We need the fuselage's half of a joint that lets a drone's tail come off by hand. Datum: the joint's face and the tail's axis; depths run forward.

The fuselage ends in foam, 107 mm wide and 102 mm high, set back 7.4 mm from the joint's face, with a 58.1 mm bore. The tail brings a round spigot, 32 mm long, tapering 0.55° a side. It bears on six ribs, 30 mm long and 54.56 mm across at the root. On the spigot's end is a 7 pole plug. Its socket has a flange 44 x 13 x 4.6 mm with two 5.6 mm holes 36 mm apart, and a nose 25.2 x 8.8 mm that stands 3.2 mm out of it toward the plug. It must be free to shift 0.5 mm.

Two 5 mm latch pins enter at left and right, 8 mm inside the skin. Each meets a sprung slider that moves 1.2 mm. A 1 mm cover, pressed in from ahead by two 1.86 mm pegs, keeps slider and spring in.

The tail's air load is 25 N, 180 mm behind the joint, up or down. Volume: 1,000 a year.

The moment is 25 N x 0.18 m = 4.5 N m. A cup about 30 mm deep between its bearing ends turns that into a couple of 150 N, and leaves the latch pins only to keep the tail on and stop it turning.

Cup, rim, latch housings and socket posts are one injection moulding in PA6. The cup is 32.2 mm deep with a wall of about 1.8 mm. Its taper matches the spigot, with 0.02 mm of play a side at the ribs, and also frees the core. A flared mouth guides the spigot in.

Moulding alone won't hold that play. PA6 strays by about 0.1 mm across such a bore, against 0.04 mm of play across the ribs, and at 0.55° each 0.01 mm a side too much holds the tail 1 mm off the joint's face, where the latches don't catch. So the grooves for the ribs in the spigot's mould are first cut too shallow, then deepened after trial shots for as long as the tightest pair still seats by hand.

The cup's floor carries the socket on two 4.6 mm posts. They stand 0.2 mm higher than the flange, so washers on them keep the socket in without clamping it, and the 5.6 mm holes let it shift 0.5 mm.

The web is 2 mm thick, with four 19 mm holes to lighten it.

The part in CadQuery (millimetres):

```python
"""Socket ring, drawn where it sits in the aircraft: x to the left, y aft from the nose, z up.

The joint's face is at y = 918, the tail's axis at x = 0, z = 106.57.
"""

import math
import cadquery as cq

FUSELAGE = [(0, 2, 95, 99, 2, 2), (3, 10, 85, 108, 2, 2), (10, 18, 76, 117, 2.1, 2.1), (35, 35, 61, 135, 2.2, 2.3),
            (80, 58, 46, 157, 2.3, 2.6), (150, 77, 33, 173, 2.4, 3), (240, 88, 29, 182, 2.6, 3.6), (330, 92, 29, 185, 2.8, 4.2),
            (480, 93, 29, 185, 3, 4.6), (600, 89, 29, 178, 3, 4.4), (700, 78, 35, 171, 3, 3.6), (800, 65, 45, 164, 3, 3.2),
            (915, 53, 56, 157, 3, 3), (1050, 45, 73, 148, 3, 3), (1160, 41, 87, 142, 3, 3), (1192, 39, 92, 139, 3, 3),
            (1200, 35, 96, 134, 3, 3)]
DRAFT, WEB, RIM, SOCKET = 1, 2, 1.6, 7.4  # draft in degrees; thickness of web and rim; the rim's depth
RING_Y = 918
RING_SLEEVE = 58
SPIGOT = 32
SPIGOT_BORE = 54.6
SPIGOT_DRAFT = 0.55
PIN_DEPTH = 8
PIN_D = 5
LATCH_BACK = 6.4
LATCH_PEGS = [(-4.7, -9.6), (4.7, -9.6)]
LATCH_PEG = (1.8, 3)
LATCH_SPRING = (4, 0.5, 7.5, 9.5)
CONNECTOR_PITCH = 36
CONNECTOR_SEAT = 3.4
CONNECTOR_FLANGE = 4.6
FLOAT, FLOAT_POST, FLOAT_HIGH = 0.5, 4.6, CONNECTOR_SEAT + CONNECTOR_FLANGE + 0.2  # each socket floats so far on two posts, so that its contacts carry no flight load
SIDES = {1: "left", -1: "right"}


def posts(at, points, z0, z1, d, draft=0.0):
    """Upright rounds of diameter d at z0 that narrow toward z1 by the draft angle."""
    return at.workplane(offset=z0).pushPoints(points).circle(d / 2).extrude(z1 - z0, taper=draft)


def oblong(width, height, radius):
    return cq.Sketch().rect(width, height).vertices().fillet(radius)


def both_sides(points):
    """Corners of the half at +x, completed about x = 0."""
    return points + [(-x, y) for x, y in points[::-1]]


def between(rows, at):
    """The row at that place, on curves that pass through all rows and never overshoot them."""
    steps = [b[0] - a[0] for a, b in zip(rows, rows[1:])]
    rates = [[(v - u) / h for u, v in zip(a, b)] for a, b, h in zip(rows, rows[1:], steps)]
    slopes = [rates[0], *([2 * p * q / (p + q) if p * q > 0 else 0 for p, q in zip(a, b)] for a, b in zip(rates, rates[1:])), rates[-1]]
    k = min(max(sum(r[0] <= at for r in rows) - 1, 0), len(steps) - 1)
    t, h = (at - rows[k][0]) / steps[k], steps[k]
    return [(1 + 2 * t) * (1 - t) ** 2 * a + t * (1 - t) ** 2 * h * p + t * t * (3 - 2 * t) * b + t * t * (t - 1) * h * q
            for a, b, p, q in zip(rows[k], rows[k + 1], slopes[k], slopes[k + 1])]


def oval(y, half, bottom, top, above, below, grow=0.0):
    """The points of a body's section at y, round from the keel."""
    half, high, mid, fine = half + grow, (top - bottom) / 2 + grow, (top + bottom) / 2, []
    for k in range(401):
        c, s = math.sin(k * math.pi / 400), -math.cos(k * math.pi / 400)
        power = 2 / (above if s > 0 else below)
        fine.append(cq.Vector(half * abs(c) ** power, y, mid + math.copysign(high * abs(s) ** power, s)))
    run = [0.0]
    for a, b in zip(fine, fine[1:]):
        run.append(run[-1] + (b - a).Length)
    side = []
    for k in range(1, 14):
        s = run[-1] * k / 14
        i = sum(r <= s for r in run) - 1
        side.append(fine[i] + (fine[i + 1] - fine[i]) * ((s - run[i]) / (run[i + 1] - run[i])))
    return [cq.Vector(0, y, mid - high), *side, cq.Vector(0, y, mid + high), *(cq.Vector(-p.x, y, p.z) for p in side[::-1])]


def ring(points):
    edge = cq.Edge.makeSpline(points[-3:] + points[:-3], periodic=True, parameters=[float(k) for k in range(len(points) + 1)])
    return cq.Wire.assembleEdges([edge])


def hoop(y0, y1, grow):
    """A slice of the fuselage."""
    return cq.Workplane(obj=cq.Solid.makeLoft([ring(oval(*between(FUSELAGE, y), grow)) for y in (y0, y1)], True))


RING_Z = sum(between(FUSELAGE, RING_Y)[2:4]) / 2
LATCH_X = between(FUSELAGE, RING_Y - WEB)[1] - PIN_DEPTH
RING_LATCHES = [cq.Workplane(cq.Plane((side * LATCH_X, RING_Y, RING_Z), (0, 0, -side), (0, -1, 0))) for side in SIDES]
RING_AXIS = cq.Workplane("XZ", origin=(0, RING_Y, RING_Z))  # z runs forward from the joint's face
RING_SOCKET = cq.Workplane("XZ", origin=(0, RING_Y - SPIGOT - 0.2, RING_Z))
SLIDER_FOOT = -4.5
SPRING_FOOT = SLIDER_FOOT - LATCH_SPRING[2]


def latch_housing(at):
    """The walls that guide a slider and seat its spring"""
    corners = both_sides([(3.7, SPRING_FOOT - 1.5), (3.7, -8), (6.9, -8), (6.9, PIN_DEPTH - 1)])
    walls = at.workplane(offset=WEB - 0.5).polyline(corners).close().extrude(LATCH_BACK - WEB + 0.5, taper=DRAFT)
    return walls.union(posts(at, LATCH_PEGS, WEB - 0.5, LATCH_BACK, 4.6, DRAFT))


def latch_pocket(at):
    corners = both_sides([(2.3, SPRING_FOOT - 0.04), (2.3, -6.5), (5.5, -6.5), (5.5, PIN_DEPTH - RIM), (2.8, PIN_DEPTH - RIM), (2.8, PIN_DEPTH + 2)])
    # drawn at the open end, facing the web, toward which the pocket narrows
    pocket = (
        at.transformed(rotate=(0, 180, 0), offset=(0, 0, SOCKET + 0.1))
        .polyline(corners).close()
        .extrude(SOCKET + 0.1 - WEB, taper=DRAFT)
    )
    return [pocket, posts(at, [(0, 0)], -1, WEB + 1, PIN_D + 0.15),
            posts(at, LATCH_PEGS, LATCH_BACK - LATCH_PEG[1] - 0.3, SOCKET, LATCH_PEG[0])]


def connector_pad(at):
    """The seat of a connector's flange behind a web"""
    return at.workplane(offset=WEB - 0.5).placeSketch(oblong(46, 15, 3)).extrude(CONNECTOR_SEAT - WEB + 0.5)


SOCKET_POSTS = [(side * CONNECTOR_PITCH / 2, 0) for side in SIDES]


def socket_posts(at):
    """A washer on each post keeps the socket in, and leaves it free"""
    return posts(at, SOCKET_POSTS, CONNECTOR_SEAT - 0.5, FLOAT_HIGH, FLOAT_POST)


def socket_holes(at):
    opening = oblong(2 * (12.7 + FLOAT), 2 * (4.5 + FLOAT), 2)
    return [at.workplane(offset=-0.1).placeSketch(opening).extrude(CONNECTOR_SEAT + 0.2, taper=DRAFT),
            posts(at, SOCKET_POSTS, FLOAT_HIGH - 6.7, FLOAT_HIGH + 1, 1.7)]


def spigot_radius(z, play=0.0):
    """Of the socket ring's cup, so far from its mouth."""
    return SPIGOT_BORE / 2 - z * math.tan(math.radians(SPIGOT_DRAFT)) - play


def cone(z0, z1, r0, r1):
    """A cone on the ring's axis."""
    return cq.Workplane(obj=cq.Solid.makeCone(r0, r1, z1 - z0, cq.Vector(0, RING_Y - z0, RING_Z), cq.Vector(0, -1, 0)))


def ring_cone(z0, z1, play):
    return cone(z0, z1, spigot_radius(z0, play), spigot_radius(z1, play))


def ring_holes():
    """They lighten a ring's web"""
    return posts(RING_AXIS, [(x, y) for x in (-30, 30) for y in (-29, 29)], -3, 3, 19)


def make_socket_ring():
    """Its cup is glued into the fuselage, takes the tail's spigot, and carries the socket on its floor"""
    floor = SPIGOT + 0.2
    body = (
        hoop(RING_Y - SOCKET, RING_Y, 0)
        .cut(hoop(RING_Y - SOCKET - 0.1, RING_Y - WEB, -RIM))
        .union(ring_cone(1, floor + WEB, (SPIGOT_BORE - RING_SLEEVE) / 2 - 0.08))
        .union(connector_pad(RING_SOCKET))
        .union(socket_posts(RING_SOCKET))
    )
    for at in RING_LATCHES:
        body = body.union(latch_housing(at))
    body = body.cut(ring_cone(-1, floor, 0)).cut(cone(0, 1, (SPIGOT_BORE + 1.2) / 2, (SPIGOT_BORE - 0.8) / 2))
    for tool in [tool for at in RING_LATCHES for tool in latch_pocket(at)] + socket_holes(RING_SOCKET) + [ring_holes()]:
        body = body.cut(tool)
    return body


result = make_socket_ring()
```
